- Ties together the outer ends of the axles and pins in a robot's right track unit, and carries a flat side plate. 60 a year.
- Datum: x from the rear, z from the floor. The post ends lie in one plane, 361 from the robot's middle.
- Posts, each with an M8 thread in its end: (260, 147), (420, 135), (600, 135), (780, 135), (844, 90), (506, 321), (770, 292), (809, 227).
- The idler axle's neck of 14 reaches 7 past that plane. It slides at z = 227 from x = 1003, and must stop at 1045.
- The side plate lies flat on the outside and covers the whole frame, with M8 screws at (132, 153), (171, 62), (570, 70), (900, 73), (1034, 209), (900, 272), (488, 310).
- The track's edge reaches 365 from the middle, so the frame stays inside the loop. The inside of the lower run rises to z = 55 at the road wheels, from x = 320 to 930; beside the sprocket, at x = 171, it rises only to z = 28.
- Load: 400 N upright at each of the four pivots from x = 420 to 844. Mud and water.

Fifteen screw points and one slot lie in a plane, so this is a laser-cut plate: S235, 8 mm, powder-coated. Bars 20 wide join the points, with diagonals up to the top posts. The openings save weight; mud can't fall out through them, as the side plate covers them.

I check the longest stretch without a diagonal, 340 from the post at x = 260 to the pivot at x = 600. The pivot at x = 420 loads it with 400 N: 400 × 160 × 180 / 340 gives 33.9 N m, over 8 × 20² / 6 = 533 mm³, or 64 MPa. That is well under the yield of S235.

The side plate must lie flat, so the posts' M8 screws are countersunk, 18 across, in discs of 38. The plate's own screws go into threads cut through the 8 mm, which is 6.4 turns. No nuts are needed where nobody could reach them.

The slot for the idler is 14.3 wide, and its front end is the stop for the axle. It sits in a pad 56 high. The lug at (570, 70) is only 24 across, so its lower edge stays at z = 58, 3 above the track at full wheel travel.

The part in FreeCAD (millimetres):

```python
"""Right outer frame. x runs forward from the rear, y is the height above the floor (the brief's z), and z points outward from the plane of the post ends."""

import math
import FreeCAD as App
import Part
from FreeCAD import Vector

CLEAR = {3: 3.4, 4: 4.5, 5: 5.5, 6: 6.6, 8: 9, 10: 11, 12: 13.5}
IDLER = (1029, 227)
PEAK = (506, 321)
CARRIER = (770, 291.8)
ROAD_WHEELS = [(x, 74) for x in (335, 515, 695, 929)]
ARM_REACH = 85
TRAILING, LEADING = (-1, 61), (1, 16)  # way and drop of a road wheel's arm, which place its pivot
ARMS = [TRAILING, TRAILING, TRAILING, LEADING]
PIVOTS = [(x - way * ARM_REACH, z + drop) for (x, z), (way, drop) in zip(ROAD_WHEELS, ARMS)]
TENSION_POST = (IDLER[0] - 220, IDLER[1])
TAKE_UP = 16
RUN_BACK = 26
FRAME_POST = (260, 147)  # carries the rear end of the outer frame
POSTS = [*PIVOTS, PEAK, CARRIER, TENSION_POST, FRAME_POST]
OUTER_T = 8
PLATE_SCREWS = [(132, 153), (171, 62), (570, 70), (900, 73), (1034, 209), (900, 272), (488, 310)]


def discs(d, spots, z=0, height=OUTER_T):
    return [Part.makeCylinder(d / 2, height, Vector(x, y, z)) for x, y in spots]


def bars(width, *chains):
    """Square-ended bars along chains of points; the lugs cover their ends."""
    solids = []
    for chain in chains:
        for a, b in zip(chain, chain[1:]):
            bar = Part.makeBox(math.dist(a, b), width, OUTER_T, Vector(0, -width / 2, 0))
            angle = math.degrees(math.atan2(b[1] - a[1], b[0] - a[0]))
            bar.Placement = App.Placement(Vector(a[0], a[1], 0), App.Rotation(Vector(0, 0, 1), angle))
            solids.append(bar)
    return solids


def slot(width, ends, z=0, height=OUTER_T):
    """A round-ended slot along x."""
    (x1, y), (x2, _) = ends
    r = width / 2
    wire = Part.Wire([
        Part.LineSegment(Vector(x1, y - r, z), Vector(x2, y - r, z)).toShape(),
        Part.Arc(Vector(x2, y - r, z), Vector(x2 + r, y, z), Vector(x2, y + r, z)).toShape(),
        Part.LineSegment(Vector(x2, y + r, z), Vector(x1, y + r, z)).toShape(),
        Part.Arc(Vector(x1, y + r, z), Vector(x1 - r, y, z), Vector(x1, y - r, z)).toShape(),
    ])
    return Part.Face(wire).extrude(Vector(0, 0, height))


def countersunk(spots, d, sink):
    """Cutters for through holes, countersunk at 90 degrees from the outer face."""
    r, wide = d / 2, sink / 2
    section = [(0, OUTER_T), (wide, OUTER_T), (r, OUTER_T - (wide - r)), (r, -1), (0, -1), (0, OUTER_T)]
    profile = Part.Face(Part.makePolygon([Vector(x, 0, z) for x, z in section]))
    tool = profile.revolve(Vector(0, 0, 0), Vector(0, 0, 1), 360)
    return [tool.translated(Vector(x, y, 0)) for x, y in spots]


IDLER_SLOT = [(IDLER[0] - RUN_BACK, IDLER[1]), (IDLER[0] + TAKE_UP, IDLER[1])]

s = PLATE_SCREWS
solids = bars(20, [s[0], FRAME_POST, *PIVOTS, IDLER_SLOT[0]], [s[1], FRAME_POST, PEAK, PIVOTS[1], CARRIER, TENSION_POST],
              [PIVOTS[2], TENSION_POST, IDLER_SLOT[0]], [PIVOTS[1], s[2]], [PIVOTS[3], s[3]], [(s[5][0], IDLER[1]), s[5]])
solids += discs(38, POSTS) + discs(24, s)  # the low lugs stay 3 above the track at the end of the wheels' travel
frame = slot(56, IDLER_SLOT).multiFuse(solids).removeSplitter()

frame = frame.cut(slot(14.3, IDLER_SLOT, -1, OUTER_T + 2))
for tool in countersunk(POSTS, CLEAR[8], 18):
    frame = frame.cut(tool)
# threads are plain, at the major diameter
for tool in discs(8, PLATE_SCREWS, -1, OUTER_T + 2):
    frame = frame.cut(tool)

result = frame
Part.show(result)
```
